In a wafer grinder the chuck's spindle stands on its table at three points, 145 mm from the chuck's axis and 120° apart; two are adjusting screws, and this part is the fixed third. It fills a 30 mm gap between a Ø50 mm seat on the table and the flat underside of the spindle's flange, and an M12 bolt through its middle clamps all three together. When both screws move by their full 0.1 mm, up or down, the flange tips about this point, which has to follow without bending the flange, under a wheel push of up to 300 N and in damp air; 40 a year are needed.

The post must be stiff in height yet give way in tilt. The line through both screws lies 217.5 mm from it, so 0.1 mm tips the flange by 0.46 mrad.

A plain Ø40 post would need about 380 N m to bend that far, and the flange would have to supply it. I turn a waist of Ø22, 16 mm long, into the middle. The moment falls to about 53 N m, and the waist sees some 59 MPa of bending.

The bore is 13.5 mm for the M12 bolt, which leaves a 4.25 mm wall and 237 mm² of section. The wheel's 300 N is only 1.3 MPa on that, and each 10 kN of bolt tension adds 42 MPa. Above and below the waist, full Ø40 ends 7 mm high spread the clamping force over the seats.

Stainless 420 is strong and resists rust in damp air. The post is turned, drilled, parted off and ground to length.

The model, in OpenSCAD:

```openscad
// Tilt post. Its waist bends as the two screws tilt the work spindle, so that the flange stays flat.

$fn = 96;
eps = 0.01;

CLEAR_12 = 13.5;
TILT_H = 30;
TILT_POST_D = 40;
TILT_WAIST_D = 22;
TILT_WAIST_H = 16;
CHAMFER = 0.5;


module ring(outside, inside, z0, z1) {
    translate([0, 0, z0])
        linear_extrude(z1 - z0)
            difference() {
                circle(d = outside);
                circle(d = inside);
            }
}


module chamfered_cylinder(d, h, c) {
    rotate_extrude()
        polygon([
            [0, 0], [d / 2 - c, 0], [d / 2, c],
            [d / 2, h - c], [d / 2 - c, h], [0, h]
        ]);
}


module post() {
    difference() {
        chamfered_cylinder(TILT_POST_D, TILT_H, CHAMFER);
        translate([0, 0, -eps])
            cylinder(d = CLEAR_12, h = TILT_H + 2 * eps);
        ring(TILT_POST_D + 1, TILT_WAIST_D,
             (TILT_H - TILT_WAIST_H) / 2, (TILT_H + TILT_WAIST_H) / 2);
    }
}


post();
```
